Outer skin for the left door of a toy police car; when the car becomes a robot, the door slides out as its arm. Datum: the front wheel's axis, y rearward, z up, x from the car's middle.

Behind the skin lies an inner panel with its outer face at x 43.5. It carries the dummy front wheel, 35 mm across, from x 42 to 50, and takes your two fixings at (y, z) = (33, 18.5) and (68.5, 18.5). There it has sockets of 4.6 mm, which reach inward to x 41.6. The screws, 2.2 x 4.5 mm with washer heads of 6.4 mm, come from inside.

The car's tail begins behind you, along a line through (79.5, −6.5), (80.5, 4) and (89.5, 33). With its mirrors the car may be 120 mm wide. A child may pull the door with 70 N. The face is on show, so no screws on it. We make 200,000 a year.

Looks lead here, so it is a skin of ABS, 1.5 mm thick and 2.2 mm at arch and sill. ABS moulds with a good surface. The mould opens sideways along x, and the side walls have 0.6° of draft or more for that. The lower edge behind y 53, at z −5.9, and the rear end of the sill's slot are only 2.2 and 1.3 mm high, but have it too: without draft they would scrape along the mould.

The flank is hollowed, and arch and sill stand 0.7 mm proud of it. With a crease across the lower rear, that gives a flat toy door some shadow. The arch has a radius of about 21 mm, 3.5 mm clear of the wheel. The mirror is moulded on and reaches x 52, so the car is 104 mm wide.

Two bosses enter the inner panel's sockets and locate the skin. Ribs beside them rest on the panel's face at x 43.5 and set the gap, so the screws pull against ribs and don't bend the skin. At their roots the ribs are 0.9 mm thick, 60% of the skin; at 1.1 mm they would leave sink marks on the face. The bosses' walls are 1.4 mm there, and will leave some. With walls of 0.9 mm the bosses would be only 3.5 mm across, loose in the sockets and thin round a 2.2 mm screw. A groove round their feet would thin the skin just where the screws pull. So the flank is moulded with a fine spark-eroded texture, which hides these shallow marks. It needs no more draft, as the flank lies nearly square to the mould's opening. A 70 N pull at the front edge puts 70 x 62.5 / 35.5 = 123 N on the nearer screw if the skin stays stiff. But a thin skin bends, and then levers on the rib's end 3.5 mm behind that screw. At worst that puts 70 x 30.5 / 3.5 = 610 N on it. So screw and skin have to be tested together, with the pull at the front edge. The sill turns in to x 43.7 and closes the lower edge as far as y 72, to a seam of 0.2 mm against the panel. From the arch to y 31 the seam is 1.5 mm wide.

The model, in CadQuery:

```python
"""Left door."""

import cadquery as cq
from math import radians, tan

WALL = 1.5
RIB = 0.95  # at x 50; 0.9 at the root, 60% of the skin, against sink marks
DRAFT = 1
TAPER = 0.6  # the draft of ribs, bores and tall walls
COLLAR = 6.4
PILOT = 1.8
BOSS = 4.4
FRONT_WHEEL_X = 42
DOOR_SILL = -4.5
DOOR_ARCH = 21
# The lower edge stays above z -6, where the rows below end, so that it has the outline's draft
DOOR = [(19, DOOR_SILL), (53, DOOR_SILL - 1.45), (78.4, DOOR_SILL - 1.45), (81.7, 16), (84, 35), (61, 36.5), (35, 33), (24, 31.5), (6, 34), (6.5, 26), (14, 21), (15, 12)]
DOOR_ROWS = {  # outer face as (x, z) at each y
    2: [(49, -6), (48.6, 3), (48.4, 19), (47.4, 28), (44.6, 38)],
    24: [(49.2, -6), (48.6, 3), (48.6, 17), (47.4, 27), (44.8, 38)],
    44: [(49.2, -6), (47.2, 2), (47.8, 18), (47, 27), (45, 38)],
    64: [(49.2, -6), (46.8, 3), (47.6, 20), (46.8, 28), (45.1, 38)],
    85: [(49.2, -6), (46.2, 7), (47.4, 22), (46.6, 29), (45.2, 38)],
}
DOOR_FLARE = 0.7  # arch and sill stand so far proud of the door's hollow flank
DOOR_FLANK = [(19, 40), (22, 25), (28, 13), (31, 3.5), (37, 2), (43, -1.5), (90, -4), (90, 40)]
DOOR_CREASE = [(52, 9), (66, 5.5), (77.3, -2), (65, 2.5)]
SILL_X, SILL_SLOT = 43.7, (21, 31, 45)  # the sill meets the inner panel in a seam, which widens behind the arch
LINER_SCREWS, LINER_SEAT = [(33, 18.5), (68.5, 18.5)], 41.6
MIRROR = [(26, 27.5), (32, 26.5), (32, 30.8), (28, 30.5)]
MIRROR_TIP = [(31, 28.5), (31.8, 28.4), (31.8, 29.5), (31.2, 29.5)]
WING_TOP = [(6.3, 32.3), (24, 29.8), (33, 30.9), (33, 32.5), (24, 31.4), (6.3, 33.9)]


def rect(a0, a1, b0, b1):
    return [(a0, b0), (a1, b0), (a1, b1), (a0, b1)]


def shrunk(outline, inset):
    """The outline moved inward."""
    pts = [cq.Vector(a, b, 0) for a, b in outline]
    hand = 1 if sum(a.cross(b).z for a, b in zip(pts, pts[1:] + pts[:1])) > 0 else -1
    corners = []
    for before, p, after in zip(pts[-1:] + pts, pts, pts[1:] + pts[:1]):
        u, v = (p - before).normalized(), (after - p).normalized()
        q = p + cq.Vector(-u.y - v.y, u.x + v.x, 0) * (hand * inset / (1 + u.dot(v)))
        corners.append((q.x, q.y))
    return corners


def polygon_face(points):
    return cq.Face.makeFromWires(cq.Wire.makePolygon(points, close=True))


def prism(outline, start, end, draft, inset=0):
    """The (y, z) outline drawn from x start to x end, narrowing by the draft."""
    far_inset = inset + abs(end - start) * tan(radians(draft))
    near = [cq.Vector(start, y, z) for y, z in shrunk(outline, inset)]
    far = [cq.Vector(end, y, z) for y, z in shrunk(outline, far_inset)]
    faces = [polygon_face(near), polygon_face(far)]
    for a, b, c, d in zip(near, near[1:] + near[:1], far[1:] + far[:1], far):
        faces.append(polygon_face([a, b, c, d]))
    return cq.Workplane(obj=cq.Solid.makeSolid(cq.Shell.makeShell(faces)))


def cone(centre, d, start, end, draft):
    """A round body along x, narrowing by the draft."""
    length = abs(end - start)
    direction = cq.Vector(1 if end > start else -1, 0, 0)
    return cq.Workplane(
        obj=cq.Solid.makeCone(d / 2, d / 2 - length * tan(radians(draft)), length, cq.Vector(start, *centre), direction)
    )


def door_body(inset):
    """All that lies inside the door's outer face, or an inset further in."""
    wires = []
    for y, row in DOOR_ROWS.items():
        outline = [(x - inset, z) for x, z in row] + [(30 - inset, row[-1][1]), (30 - inset, row[0][1])]
        wires.append(cq.Wire.makePolygon([cq.Vector(x, y, z) for x, z in outline], close=True))
    return cq.Workplane(obj=cq.Solid.makeLoft(wires))


seat = FRONT_WHEEL_X + WALL
inner = door_body(WALL / 2)

# Skin
door = prism(DOOR, 40, 55, TAPER).intersect(door_body(-DOOR_FLARE))
door = door.cut(prism(DOOR_FLANK, 52, 42, 20, -1.5).cut(door_body(0)))  # the mould's texture here hides the bosses' sink marks
door = door.cut(prism(DOOR_CREASE, 52, 44, DRAFT).cut(door_body(0.4)))
door = door.cut(door_body(WALL))

# Sill and wing top
sill = prism(rect(19.2, 72, DOOR_SILL + 0.1, DOOR_SILL + WALL + 0.3), 50, SILL_X, TAPER)
door = door.union(sill.intersect(inner))
door = door.cut(prism(rect(*SILL_SLOT[:2], DOOR_SILL - 1, DOOR_SILL + 3), SILL_X, SILL_SLOT[2], TAPER))
door = door.union(prism(WING_TOP, 50, 39.5, TAPER).intersect(inner))

# Wheel arch
arch = cone((0, 0), 2 * (DOOR_ARCH + WALL + 0.3), 50, seat, 2).intersect(
    prism(rect(0, 30, DOOR_SILL + 0.2, 14), 50, 30, TAPER)
)
door = door.union(arch.intersect(inner))
door = door.cut(cone((0, 0), 2 * DOOR_ARCH + 0.4, 52, FRONT_WHEEL_X - 0.5, 2))

# Mirror
mirror = (
    cq.Workplane("YZ")
    .workplane(offset=46)
    .polyline(MIRROR)
    .close()
    .workplane(offset=6)
    .polyline(MIRROR_TIP)
    .close()
    .loft(ruled=True, combine=False)
)
door = door.union(mirror)

for centre in LINER_SCREWS:
    y, z = centre  # the boss enters the inner panel; the rib across it rests on the panel at both sides
    boss = cone(centre, BOSS + 0.1, 50, LINER_SEAT + 0.1, TAPER)
    rib = prism(rect(y - COLLAR / 2 - 0.4, y + COLLAR / 2 + 0.4, z - RIB / 2, z + RIB / 2), 50, seat, TAPER)
    pilot = cone(centre, PILOT, LINER_SEAT, 50, TAPER)
    door = door.union(boss.intersect(inner)).union(rib.intersect(inner))
    door = door.cut(pilot.intersect(door_body(0.9)))

result = door
```
